Weld spatter must be kept off a sensor block and its two 2 mm leads by a piece held on a flat cover plate by two M2.5 threads, 41 mm apart. Measured rearward from those threads and up from the plate, the block lies from 26.5 to 44.5 mm, 45 mm wide and 16.5 mm high; its leads leave the front 13 mm up and turn down at 19 mm in a 6.5 mm bend; its 8.5 mm screw head stands on top at 39.5 mm; and lamps on its rear top edge must stay visible. A cable plug with a 15 mm nut leaves the rear, 16.3 mm off centre, a moving cover comes to 13.5 mm ahead of the threads, a cylinder cap begins 49.5 mm behind them, and we make 1,000 a year.

Hot spatter rules out plastic, and stainless 304 needs no coating that could burn. The guard is one laser-cut strip, 62 mm wide and 1.5 mm thick, with three bends.

A flat foot takes the two screws. From it a 38° slope rises over the leads, just under 0.5 mm clear of their bend, to a roof 0.3 mm above the block. The roof's rear edge turns down into two ears behind the block.

A notch 49 mm wide between the ears leaves the screw head, the lamps and the plug free. The 15 mm nut reaches 23.8 mm from the centre and the ear begins at 24.5 mm, so the plug can be changed with the guard in place. Two small toes, 3 mm wide, run forward from the foot; the front edge stays 7 mm clear of the moving cover.

The part in CadQuery (millimetres):

```python
"""Switch guard. A foot on the cover plate (z = 0), a slope over the leads, and a roof whose two ears turn down behind the switch.
y runs rearward, and the plate's two threads lie at y = 60.5."""

from math import radians, tan
import cadquery as cq

SWITCH_H = 18
COVER_T = 1.5
GUARD_W, GUARD_T, GUARD_R, GUARD_SLOPE = 62, 1.5, 1.5, 38
GUARD_BACK, GUARD_KNEE, GUARD_FRONT, GUARD_LEG = 107, 86, 57.5, 17
GUARD_NOTCH_W, GUARD_NOTCH_Y = 49, 95.5  # the ears clear the 15 mm nut of an M12 cordset
TOE_W, TOE_L, GUARD_CORNER = 3, 3.5, 1
GUARD_HOLES, GUARD_HOLE = [(-20.5, 60.5), (20.5, 60.5)], 2.9
GUARD_PLAY = 0.3  # above the switch
GUARD_ROOF = SWITCH_H - COVER_T + GUARD_PLAY + GUARD_T / 2
GUARD_HEEL = GUARD_KNEE - (GUARD_ROOF - GUARD_T / 2) / tan(radians(GUARD_SLOPE))
GUARD_LINE = [(GUARD_FRONT - TOE_L, GUARD_T / 2), (GUARD_HEEL, GUARD_T / 2), (GUARD_KNEE, GUARD_ROOF),
              (GUARD_BACK, GUARD_ROOF), (GUARD_BACK, GUARD_ROOF - GUARD_LEG)]  # the middle of the sheet in (y, z)


def folded_section(middle, thickness, radius):
    """The edge view of a sheet whose middle follows the given corners, with that inside radius at each bend."""
    points = [cq.Vector(*p) for p in middle]
    ways = [(b - a).normalized() for a, b in zip(points, points[1:])]
    pairs = list(zip([ways[0], *ways], [*ways, ways[-1]]))
    left = [cq.Vector(0, 0, 1).cross(a + b) * (thickness / 2 / (1 + a.dot(b))) for a, b in pairs]
    outline = [p - n for p, n in zip(points, left)] + [p + n for p, n in zip(points, left)][::-1]
    section = cq.Sketch().polygon([*outline, outline[0]])
    for p, n, (a, b) in list(zip(points, left, pairs))[1:-1]:
        inward = n if a.cross(b).z > 0 else -n
        for corner, r in [(p + inward, radius), (p - inward, radius + thickness)]:
            section.reset().vertices(cq.selectors.NearestToPointSelector(corner.toTuple())).fillet(r)
    return section.reset()


def rounded_cutter(width, length, y):
    """A block with rounded upright edges, centred on (0, y) and taller than the guard."""
    return (
        cq.Workplane("XY", origin=(0, y, 0))
        .box(width, length, GUARD_ROOF + GUARD_T, centered=(True, True, False))
        .edges("|Z").fillet(GUARD_CORNER)
    )


notch = rounded_cutter(GUARD_NOTCH_W, 2 * (GUARD_BACK - GUARD_NOTCH_Y), GUARD_BACK)
toe_gap = rounded_cutter(GUARD_W - 2 * TOE_W, 2 * TOE_L, GUARD_FRONT - TOE_L)
holes = cq.Workplane("XY").pushPoints(GUARD_HOLES).circle(GUARD_HOLE / 2).extrude(GUARD_ROOF + GUARD_T)

result = (
    cq.Workplane("YZ")
    .placeSketch(folded_section(GUARD_LINE, GUARD_T, GUARD_R))
    .extrude(GUARD_W / 2, both=True)
    .cut(notch)
    .cut(toe_gap)
    .cut(holes)
    .edges("|Z and <Y").fillet(GUARD_CORNER)
)
```
